Beneath a robot's outer arm a belt drive and a turning nut must be kept from fingers. From the elbow axis and the arm's underside: an 18-tooth pinion with 21.5 mm flanges turns at 81.7 mm, a pulley about 65 mm across with its belt at 171.7 mm, both down to 13 mm; at 235 mm a 43.5 mm nut reaches down 52 mm, inside a 56 mm bearing ring that ends at 9 mm. M4 threads are at 81.7 mm, 22 mm to each side, and at 203 mm, 42.5 mm to each side. On the centre line the boss of a stop bolt, 18 mm wide, reaches out to 63 mm. Out to 150 mm from the elbow another arm passes 18 mm below. The cover carries no load, works indoors and comes off for belt service; 1,000 a year.

A closed, light shell in this number is worth a simple mould, so it is ABS with 2 mm walls, 2.45 mm in the cone.

Its plan follows the belt: round ends of 16, 36 and 38 mm radius joined by straight flanks. The shell is 16 mm deep. That leaves 1 mm under the pulleys inside and 2 mm over the arm that passes below.

Round the nut a cone goes on down to 40 mm. It leans 15 degrees and ends in a 46.5 mm hole, 1.5 mm clear of the nut all round. The last 12 mm of the smooth nut stay outside.

A 2.5 mm flange runs round the top and grows ears at the four screws. It stands out 2 mm, and so ends 0.7 mm short of the stop bolt's boss. The side walls have 2 degrees of draft, and the corners at the cone's root are rounded. Only the two 3 mm vents in the cone lie across the mould's opening; drilling them saves slides.

CAD program (OpenSCAD, mm):

```openscad
// Bottom cover.

$fn = 180;
eps = 0.01;

LINK_2 = 235;
DRAFT = 2;
CLEAR_4 = 4.5;

NUT_D = 43.5;
BELT_PITCH = 3;
PINION = 18;
// teeth of the belt, of its small pulley and of its large one
FIRST_BELT = [104, PINION, 66];
SECOND_BELT = [92, PINION, 74];

function pitch_r(teeth) = teeth * BELT_PITCH / PI / 2;

// The centre distance at which a belt is taut.
function centres(belt, slant = 0, rounds = 6) =
    let (
        small = pitch_r(belt[1]),
        large = pitch_r(belt[2]),
        span = (belt[0] * BELT_PITCH - PI * (large + small)
                - 2 * slant * PI / 180 * (large - small)) / (2 * cos(slant))
    )
    rounds == 1 ? span : centres(belt, asin((large - small) / span), rounds - 1);

function both_sides(x, y) = [[x, y], [x, -y]];

COUNTER_X = LINK_2 - centres(SECOND_BELT);
ROLL_X = COUNTER_X - centres(FIRST_BELT);
BELLY_REAR = both_sides(ROLL_X, 22);
BELLY_FRONT = both_sides(203, 42.5);
BELLY_DEEP = 16;
BELLY_CONE = 40;
BELLY_WALL = 2;
BELLY_LUG = 2.5;
BELLY_RIM = 2;
BELLY_SCREWS = concat(BELLY_REAR, BELLY_FRONT);
VENT_D = 3;
VENT_Z = -30;
VENT_HEADINGS = [90, -90];
BELLY_R = [[ROLL_X, 16], [COUNTER_X, 36], [LINK_2, 38]];
BELLY_CONE_D = 67;
BELLY_CONE_LEAN = 15;
BELLY_EDGE = 3;
BELLY_COVE = BELLY_WALL / 2;

function arc(centre, r, from, to, steps = 16) =
    [for (i = [0:steps])
        let (a = from + (to - from) * i / steps)
        centre + r * [cos(a), sin(a)]];

// A drafted cored hole, d across at z0 and narrower up toward z1.
module boss(d, z0, z1, draft) {
    translate([0, 0, z0])
        cylinder(h = z1 - z0, r1 = d / 2, r2 = d / 2 - (z1 - z0) * tan(draft));
}

// The outline round circles [x, radius] that lie along x, narrowing downward from z = 0.
module drafted_oval(circles, depth) {
    hull()
        for (c = circles)
            translate([c[0], 0, -depth])
                cylinder(h = depth, r1 = c[1] - depth * tan(DRAFT), r2 = c[1]);
}

// The tray, with a rounded edge round its floor.
module belly_tray(inset, over) {
    depth = BELLY_DEEP - inset;
    edge = BELLY_EDGE - inset;
    hull()
        for (c = BELLY_R) {
            r = c[1] - inset;
            foot = r - depth * tan(DRAFT);
            translate([c[0], 0, 0])
                rotate_extrude()
                    polygon(concat(
                        [[0, over], [r + over * tan(DRAFT), over]],
                        arc([foot - edge * tan((90 - DRAFT) / 2), edge - depth],
                            edge, -DRAFT, -90),
                        [[0, -depth]]
                    ));
        }
}

// The cone below the tray, with a cove at its root and a rounded tip.
module belly_cone(inset) {
    floor_z = inset - BELLY_DEEP;
    tip_z = inset - BELLY_CONE;
    root_r = BELLY_CONE_D / 2 - inset;
    tip_r = root_r - (floor_z - tip_z) * tan(BELLY_CONE_LEAN);
    cove = BELLY_COVE + inset;
    edge = BELLY_EDGE - inset;
    k = tan((90 - BELLY_CONE_LEAN) / 2);
    overlap = 1;
    translate([LINK_2, 0, 0])
        rotate_extrude()
            polygon(concat(
                [[0, floor_z + overlap], [root_r + cove * k, floor_z + overlap]],
                arc([root_r + cove * k, floor_z - cove], cove, 90, 180 - BELLY_CONE_LEAN),
                arc([tip_r - edge * k, tip_z + edge], edge, -BELLY_CONE_LEAN, -90),
                [[0, tip_z]]
            ));
}

// The bottom cover's outside, or with an inset the room in it.
module belly_body(inset = 0, over = 0) {
    belly_tray(inset, over);
    belly_cone(inset);
}

module belly_outside() {
    belly_body();
    drafted_oval([for (c = BELLY_R) [c[0], c[1] + BELLY_RIM]], BELLY_LUG);
    for (p = BELLY_SCREWS)
        translate(p)
            rotate(p[1] > 0 ? -90 : 90)
                drafted_oval([[0, 5.5], [7, 5.5]], BELLY_LUG);
}

module belly_openings() {
    translate([LINK_2, 0, 0])
        boss(NUT_D + 3, -BELLY_CONE - 1, BELLY_WALL - BELLY_CONE + 1, draft = 1);
    for (p = BELLY_SCREWS)
        translate(p)
            boss(CLEAR_4 + 0.1, -BELLY_LUG - 0.5, eps, draft = 1);
}

module vents() {
    for (heading = VENT_HEADINGS)
        translate([LINK_2, 0, VENT_Z])
            rotate([0, 90, heading])
                cylinder(h = BELLY_R[2][1], d = VENT_D);
}

difference() {
    belly_outside();
    belly_body(BELLY_WALL, over = eps);
    belly_openings();
    vents();
}
```
